One housing for the drives on a robot's outer arm. Datum: elbow axis, heights h from the arm's underside, x toward the tool.

- **Arm:** the rim seats at h 52. Its outline runs from x −86 to 515, 180 mm wide at x 0 and 134 at x 440. M4 threads enter its sides at x 44, 232 and 421, h 71.
- **Inside:** a motor at x 111, 85 mm across corners, up to h 246; another, 60 mm square, at x 218 up to h 216.
- **Connection panel:** top at h 278. Its fittings, from x −40 to 133 and y ±51, must stay reachable. A 47 mm conduit, clipped on at x 0, carries the harness from it back to the robot's base.
- **Lift plate:** it comes down to h 160 at the nose. Its head has a 27 mm radius about x 450; its tail is 38 mm wide and ends at x 356.

UL 94 V-0, knocks, dust. It lifts off upward. 800 a year.

V-0 over motors and hard knocks point to PC-ABS V0, moulded in one piece with a 3 mm wall. Walls lean by 0.7° in the lower band and 1.5° above it, so it leaves the mould and lifts off the arm the same way. The tower closes round conduit and harness, though: the cover comes right off only once the conduit is unclipped, and the harness unplugged at one end and drawn out of the cover.

The roof follows what is inside. A tower that rises to h 282 covers the tall motor and frames the connection panel. From there the roof slopes toward the nose, where a turret rises to h 213.

The turret's flat top has a pear-shaped mouth, with radii of 30 mm at the head and 25 mm at the tail. The lift plate passes with 3 mm round its head and 6 mm beside its tail. The mouth lets dust in, which is the price of letting the plate sink into the cover.

Six 4.5 mm holes in the lower band take the side screws. Inside corners are rounded to 1.5 mm. Each side of the turret has two 15 × 6 mm windows, which, like the six screw holes, need slides in the mould.

CAD program (build123d, mm):

```python
"""Cover."""

import functools
import math
from build123d import *

OUTER_LINK = 450
CLEAR = {3: 3.4, 4: 4.5, 5: 5.5, 6: 6.6, 8: 9, 10: 11}
CUT = Mode.SUBTRACT


def slope(degrees):
    return math.tan(math.radians(degrees))


CAST_DRAFT = 1.5
PLAN_NOSE, PLAN_NOSE_CREASE, PLAN_FRONT, PLAN_REAR, PLAN_TAIL_CREASE, PLAN_TAIL = 515, (506, 41), (440, 67), (0, 90), (-72, 62), -86
SIDE_TAPER = math.degrees(math.atan2(PLAN_REAR[1] - PLAN_FRONT[1], PLAN_FRONT[0] - PLAN_REAR[0]))
H_LEDGE, H_BAND, H_TURRET, H_TOWER = 52, 91, 213, 282
COVER_WALL, BAND_STEP, BAND_DRAFT, HULL_DRAFT = 3, 3, 0.7, 1.5
COVER_R = COVER_WALL / 2  # in the cover's inside corners
COVER_SCREW_X, H_COVER_SCREWS = (44, 232, 421), 71
ROOF = [(-100, 236, 244), (-20, 236, 244), (60, 231, 243), (140, 221, 238), (220, 206, 228), (300, 186, 211), (380, 161, 185), (460, 132, 152), (540, 96, 112)]
ROOF_SHOULDER = 30
TOWER = [(215, 203, (198, 38), (184, 60), 85), (H_TOWER, 167, (164, 32), (152, 50), 81)]
TOWER_RIM, TOWER_R, TOWER_EDGE, TOWER_BLEND, TOWER_NOTCH = 10, 12, 2, 8, 30
TURRET_R, TURRET_TAIL_R, TURRET_LEAN = 42, 35, 0.3
TURRET_MOUTH = (30, 25)  # radii about x 450 and x 375, in the turret's flat top; the lift plate goes down through it
TURRET_FLARE = [(113, 37), (129, 24), (145, 13), (162, 6), (181, 2.6), (205, 1.2), (240, 0)]  # height at x 450, spread
TURRET_WINDOWS, TURRET_WINDOW, H_TURRET_WINDOWS = (424, 378), (15, 6), 203
ROD_X = 375


def level(z):
    return Plane.XY.offset(z)


def inset(sketch, by):
    """The outline moved inward, with its corners left sharp."""
    return Face(sketch.faces()[0].outer_wire().offset_2d(-by, kind=Kind.INTERSECTION)) if by else sketch.faces()[0]


def tapered(*rows, mode=Mode.ADD):
    """Ruled walls through rows of (height, outline)."""
    loft([outline.moved(Pos(0, 0, z)) for z, outline in rows], ruled=True, mode=mode)


def rounded(w, h, r, centre=(0, 0)):
    with BuildSketch() as s:
        with Locations(centre):
            RectangleRounded(w, h, r)
    return s.sketch.face()


def pear(r, tail_r, length, centre=0):
    """Two circles, the second behind the first, and their tangents."""
    lean = math.asin((r - tail_r) / length)
    u, v = -math.sin(lean), math.cos(lean)
    with BuildSketch() as s:
        with BuildLine():
            head = ThreePointArc((centre + r * u, -r * v), (centre + r, 0), (centre + r * u, r * v))
            tail = ThreePointArc((centre - length + tail_r * u, tail_r * v), (centre - length - tail_r, 0), (centre - length + tail_r * u, -tail_r * v))
            Line(head @ 1, tail @ 0)
            Line(tail @ 1, head @ 0)
        make_face()
    return s.sketch.face()


def rib(w, h, r, centre, z0, z1):
    """A block with draft that is w by h at its end z1; it cuts the notch in the tower's rear rim."""
    grow = 2 * abs(z1 - z0) * slope(CAST_DRAFT)
    with BuildPart() as p:
        tapered((z0, rounded(w + grow, h + grow, r + grow / 2, centre)), (z1, rounded(w, h, r, centre)))
    return p.part.solid()


def plan(by=0.0, tail_in=0):
    """The outer arm's outline, moved inward: a creased nose and tail on straight, tapering sides."""
    along = Vector(PLAN_FRONT) - Vector(PLAN_REAR)
    with BuildSketch() as s:
        with BuildLine():
            ThreePointArc((PLAN_NOSE_CREASE[0], -PLAN_NOSE_CREASE[1]), (PLAN_NOSE, 0), PLAN_NOSE_CREASE)
            tail = ThreePointArc((PLAN_TAIL_CREASE[0] + tail_in, PLAN_TAIL_CREASE[1] - tail_in / 2), (PLAN_TAIL + tail_in, 0), (PLAN_TAIL_CREASE[0] + tail_in, tail_in / 2 - PLAN_TAIL_CREASE[1]))
            side = [TangentArc(PLAN_FRONT, PLAN_NOSE_CREASE, tangent=along), Line(PLAN_REAR, PLAN_FRONT), TangentArc(PLAN_REAR, tail @ 0, tangent=-along)]
            mirror(side, Plane.XZ)
        make_face()
    return inset(s.sketch, by)


def half_width(x):
    return PLAN_REAR[1] - x * slope(SIDE_TAPER)


def flank(x, side, by=0.0):
    """The plane of the arm's side at x and the cover screws' height, facing outward."""
    normal = Vector(slope(SIDE_TAPER), side, 0).normalized()
    return Plane(Vector(x, side * half_width(x), H_COVER_SCREWS) - normal * by, z_dir=normal)


def hull_in(h):
    return BAND_STEP + (h - H_BAND) * slope(HULL_DRAFT)


def roof_row(x, crease, crown, wall):
    """The roof across the arm: a crowned back that rolls over into a shoulder and runs out past the crease."""
    half, rise = half_width(x) - hull_in(crease), crown - crease
    fall = 1.7 * rise / ROOF_SHOULDER
    sunk = wall * 1.04
    edge = (half + 10, crease - 10 * fall - sunk * math.hypot(1, fall))
    side = [(half, crease - sunk * math.hypot(1, fall)), (half - ROOF_SHOULDER / 3, crown - 0.5 * rise - sunk * math.hypot(1, 0.75 * fall)), (half - ROOF_SHOULDER, crown - 0.11 * rise - sunk)]
    points = [edge, *side, (0, crown - sunk), *[(-y, z) for y, z in reversed([edge, *side])]]
    back = Edge.make_spline([(x, y, z) for y, z in points], parameters=[0, 1, 2, 4, 8, 12, 14, 15, 16])
    skirt = Wire.make_polygon([(x, -edge[0], edge[1]), (x, -edge[0], 0), (x, edge[0], 0), (x, *edge)], close=False)
    return Face(Wire([back, *skirt.edges()]))


def tower_plan(front, nose, corner, side, by):
    tail = (PLAN_TAIL - 10, side + (side - corner[1]) * (10 - PLAN_TAIL) / corner[0])
    with BuildSketch() as s:
        with BuildLine():
            ThreePointArc((nose[0], -nose[1]), (front, 0), nose)
            Polyline(nose, corner, tail, (tail[0], -tail[1]), (corner[0], -corner[1]), (nose[0], -nose[1]))
        make_face()
    outline = inset(s.sketch, by)
    return outline.fillet_2d(max(TOWER_R - by, 4), [v for v in outline.vertices() if v.X > 0])


def turret_row(h, spread, wall):
    """The turret's outline on a plane that rises with the roof."""
    steep = math.hypot(1, min(spread / 20, 0.9))
    outline = pear(TURRET_R + spread - wall * steep, TURRET_TAIL_R + spread - wall * steep, OUTER_LINK - ROD_X + spread / 2)
    return outline.moved(Pos(OUTER_LINK, 0, h) * Rot(0, math.degrees(math.atan(TURRET_LEAN)), 0))


@functools.cache
def cover_body(wall=0):
    """The cover's outside, or with a wall the room in it."""
    with BuildPart() as turret:
        loft([turret_row(h, spread, wall) for h, spread in TURRET_FLARE])
        split(bisect_by=level(H_TURRET - wall), keep=Keep.BOTTOM)
    with BuildPart() as p:
        loft([roof_row(*row, wall) for row in ROOF])
        (h0, *foot), (h1, *top) = TOWER
        edge = h1 - TOWER_EDGE - wall
        tapered((h0, tower_plan(*foot, wall * 1.1)), (edge, tower_plan(*top, wall * 1.1)), (h1 - wall + 1, tower_plan(*top, wall * 1.1 + 1.5 * TOWER_EDGE)))
        if not wall:
            fillet([e for e in p.edges(Select.NEW) if e.center().X > 0], TOWER_BLEND)
        add(turret.part)
        turret_back = p.edges(Select.NEW).sort_by(Axis.Z)[-1] @ 0.5
        band = H_BAND - BAND_STEP - wall / 2
        hull = [(H_LEDGE, 0), (band, (band - H_LEDGE) * slope(BAND_DRAFT)), (H_BAND - wall / 2, hull_in(H_BAND)), (edge - 0.5, hull_in(edge)), (h1 - wall, hull_in(h1) + TOWER_EDGE)]
        tapered(*[(h, plan(by + wall)) for h, by in hull], mode=Mode.INTERSECT)
        if wall:
            fillet([e for e in p.edges(Select.NEW) if H_BAND < e.center().Z < h0], COVER_R)
            for h in (H_TURRET - wall, h1 - wall):
                fillet(p.faces().filter_by(Plane.XY).filter_by_position(Axis.Z, h - 0.1, h + 0.1).edges(), COVER_R)
        else:
            fillet(p.edges().sort_by_distance(turret_back)[0], COVER_R)
    return p.part


def tower_top(by):
    """The flat top of the tower, moved inward."""
    with BuildSketch() as s:
        add(tower_plan(*TOWER[1][1:], by))
        add(plan(hull_in(H_TOWER) + by), mode=Mode.INTERSECT)
        fillet([v for v in s.vertices() if v.X < PLAN_TAIL / 2], 5)
    return s.sketch.face()


def cover_openings():
    """The opening in the tower through which the connection panel shows, the notch in its rear rim, and the turret's mouth."""
    with BuildPart() as p:
        extrude(level(H_TOWER) * tower_top(TOWER_RIM), COVER_WALL + 1, (0, 0, -1))
        add(rib(4 * TOWER_RIM, TOWER_NOTCH, 1, (PLAN_TAIL + TOWER_RIM, 0), H_TOWER, H_TOWER - COVER_WALL - 1))
        extrude(level(H_TURRET) * pear(*TURRET_MOUTH, OUTER_LINK - ROD_X, OUTER_LINK), COVER_WALL + 1, (0, 0, -1))
    return p.part


COVER_SCREWS = [(x, side) for x in COVER_SCREW_X for side in (1, -1)]


def turret_windows(side, reach=TURRET_R / 2):
    """The windows in one side of the turret, as bars that run outward."""
    with BuildPart() as p:
        for x in TURRET_WINDOWS:
            extrude(Plane((x, side * (TURRET_TAIL_R - 8), H_TURRET_WINDOWS), x_dir=(1, 0, 0), z_dir=(0, side, 0)) * rounded(*TURRET_WINDOW, 2), reach)
    return p.part


with BuildPart() as p:
    add(cover_body())
    add(cover_body(COVER_WALL), mode=CUT)
    add(cover_openings(), mode=CUT)
    for side in (1, -1):
        add(turret_windows(side), mode=CUT)
    with Locations(*[flank(x, side) for x, side in COVER_SCREWS]):
        Cylinder(CLEAR[4] / 2, 4 * COVER_WALL, mode=CUT)

result = p.part
```
